On top of a toy quadcopter's obstacle sensor, an infrared receiver points straight up, but the echoes it must hear arrive level, from all sides. A small cap over it has to protect it and turn those echoes toward it.

From the module's top face, on the receiver's axis:
- The seat is a round recess 5.4 mm across and 0.3 mm deep, within a raised ring 0.4 mm high.
- The receiver's head is 3 mm across with a round top, and ends 2.8 mm up. The play in the receiver's sleeve lets it stand up to 0.14 mm off the axis. The cap must not touch it.
- It must pass infrared of 940 nm and hide the receiver from the eye.
- It is the highest point of the aircraft and meets the floor when it lands upside down.
- Fixed for life; 100,000 a year.

Tinted polycarbonate looks dark but can pass 940 nm, and it takes knocks, so I mould the cap in it.

Clear, it would let most level light go straight through and out again. Frosted inside, it scatters some of it down onto the receiver. The frost costs nothing per piece: it comes from the spark-eroded surface of the mould's core.

The outside is 5.3 mm, which leaves 0.1 mm in the seat for glue, and the rim sinks in by 0.3 mm. The wall is 1 mm. That leaves a hollow 3.3 mm across and 3 mm high above the module's face, so a centred head has at least 0.1 mm round it and 0.2 mm above. Close is good here: the nearer the frosted wall, the more light reaches the head.

But this is too close. The head can stand 0.14 mm off the axis and the cap 0.05 mm the other way, 0.19 mm in all, so as drawn they can touch: the gap is almost 0.1 mm short. Before the mould is made, the wall must come down to 0.8 mm, with the outside as it is. The hollow is then 3.7 mm across and 3.2 mm high, and leaves 0.3 mm round a centred head.

The top is well rounded, so the aircraft rolls off it instead of standing on an edge.

The model, in CadQuery:

```python
"""Sensor dome."""

import math
import cadquery as cq

DRAFT = 1.0
DOME_D = 5.3
DOME_H = 4
DOME_SINK = 0.3


def lean(height, angle=DRAFT):
    return abs(height) * math.tan(math.radians(angle))


def bell(r, top, radius):
    """A round, drafted body from -DOME_SINK up to top, its upper edge rounded by radius."""
    x = r - lean(DOME_H)
    slope = math.atan2(r - x, top + DOME_SINK)
    setback = radius * math.tan((math.pi / 2 - slope) / 2)
    return (
        cq.Workplane("XZ")
        .moveTo(0, -DOME_SINK)
        .lineTo(r, -DOME_SINK)
        .lineTo(x + setback * math.sin(slope), top - setback * math.cos(slope))
        .tangentArcPoint((x - setback, top), relative=False)
        .lineTo(0, top)
        .close()
        .revolve(360, (0, 0, 0), (0, 1, 0))
    )


def make_sensor_dome():
    """Frosted inside, it scatters level echoes onto the receiver's head, which stands in it; z = 0 is the module's top."""
    r = DOME_D / 2
    return bell(r, DOME_H, r - 0.3).cut(bell(r - 1, DOME_H - 1, r - 1.3))


result = make_sensor_dome()
```
